Design the half of a right-angled corner that closes the end of an arm's link tube. The tube is 42 mm outside with a 36 mm bore, 30 mm deep. Zero is its end face, z along its axis. A set screw comes through its wall from the −x side at z = −17.

The axes cross at z = 26, and the mating half leaves toward +x with the same outside diameter. The halves meet at 45°. Measured on that face from the crossing point, minus toward the bend's outside, the mate has M4 threads at −2, ±16 and unhardened 3 mm dowels at −14, ±11.5, standing 3 mm out. A 36 mm brake in the mate reaches to x = 8, its 19.8 mm nut to x = 2, and the oil line's slack coil, 19.6 mm across, to x = −7.

A 4 mm cable, a 4 mm hose and a thin oil line turn the corner with 12 mm bends. The joint carries 60 N m in any direction. It's wiped with disinfectant. Two per arm, 20 a year.

Everything but the sloping face is round, so the half is turned from 6061 and then milled to 45°.

A spigot of 35.94 mm, 25 mm long, is bonded into the tube, with 0.06 mm for adhesive. A shallow dimple at z = −17 takes the set screw's tip. The bore is 25 mm, which gives the lines room to bend and leaves 5.5 mm of spigot wall.

The dowels take shear and set the angle; their holes are 3.02 mm, so the halves come apart. Friction aside, a twist of 60 N m in the sloping face puts 2.6 kN on each, 23 mm apart, which is 370 MPa of shear where unhardened steel surely bears only about 250. Standing only 3 mm out, they would also press on the 6061 with 320 MPa, beyond its yield strength of 275. So the mate's designer is asked for hardened dowels, 3 x 10 mm, standing 5 mm out of holes 5.5 mm deep. The holes in this half are 5.5 mm deep to suit. Over the 4.7 mm that bear, without the chamfer, the dowels then press on the 6061 with 185 MPa, which it bears. This half takes the screw heads, in 7.5 mm counterbores that open behind the slope and leave 9 mm under each head. If 60 N m opens the joint about its outer edge, 19 mm from the screws, each pulls 1.6 kN, which an M4 bears.

The bend's outer corner is turned to a cone, and a 36.4 mm relief from x = 7.7 clears the brake.

CAD program (CadQuery, mm):

```python
"""Tube mitre."""

import cadquery as cq

CLEAR = {2: 2.4, 3: 3.4, 4: 4.5, 5: 5.5}
DOWEL_FREE = 3.02  # reamed for 3 mm dowels
ARM_D, SEAT_D, DUCT_D = 42, 36, 25  # outside, seats of brakes and spigots, way through the corners
ROTOR_LEG = 26
STATOR_LEG = 34
MITRE_CONE = 9
MITRE_SCREWS, MITRE_SEAT, MITRE_CBORE = [(-2, -16), (-2, 16)], 9, 7.5
MITRE_DOWELS = [(-14, -11.5), (-14, 11.5)]
SPIGOT_L, BOND, SET_SCREW_AT = 25, 0.06, 17  # bonded spigots and their set screws
CARTRIDGE_L = 26  # the length of the mate's brake
ROTOR_POCKET_D = 36.4


def mitre_outside(leg):
    """The turned blank of a corner half: a barrel that ends in a cone."""
    return [
        (SEAT_D - 1.2, -SPIGOT_L),
        (SEAT_D - BOND, 0.6 - SPIGOT_L),
        (SEAT_D - BOND, 0),
        (ARM_D, 0),
        (ARM_D, leg + MITRE_CONE),
        (ARM_D - 14, leg + MITRE_CONE + 7),
    ]


def mitre_inside(leg):
    return [(DUCT_D + 2, -SPIGOT_L), (DUCT_D, 1 - SPIGOT_L), (DUCT_D, leg + MITRE_CONE + 7)]


def section(outside, inside):
    """Half the section of a turned piece, on the XZ plane."""
    ring = outside + inside[::-1]
    return cq.Workplane("XZ").polyline([(d / 2, z) for d, z in ring]).close()


def mitre_plane(leg):
    return cq.Plane(origin=(0, 0, leg), xDir=(1, 0, -1), normal=(1, 0, 1))


leg = ROTOR_LEG
mitre = cq.Workplane(mitre_plane(leg))

half = section(mitre_outside(leg), mitre_inside(leg)).revolve(360, (0, 0, 0), (0, 1, 0))
half = half.cut(mitre.rect(100, 100).extrude(50))

# for hardened dowels, 3 x 10, that stand 5 out of the mate
half = half.cut(mitre.pushPoints(MITRE_DOWELS).circle(DOWEL_FREE / 2).extrude(-5.5))

half = half.cut(mitre.pushPoints(MITRE_SCREWS).circle(CLEAR[4] / 2).extrude(-MITRE_SEAT))
half = half.cut(
    mitre.workplane(offset=-MITRE_SEAT)
    .pushPoints(MITRE_SCREWS)
    .circle(MITRE_CBORE / 2)
    .extrude(-22)
)

# the mate's brake reaches in here
half = half.cut(
    cq.Workplane("YZ", origin=(STATOR_LEG - CARTRIDGE_L - 0.3, 0, leg))
    .circle(ROTOR_POCKET_D / 2)
    .extrude(12)
)

half = half.cut(
    cq.Workplane("YZ", origin=(-SEAT_D / 2, 0, -SET_SCREW_AT)).circle(4.2 / 2).extrude(1)
)

result = half
```
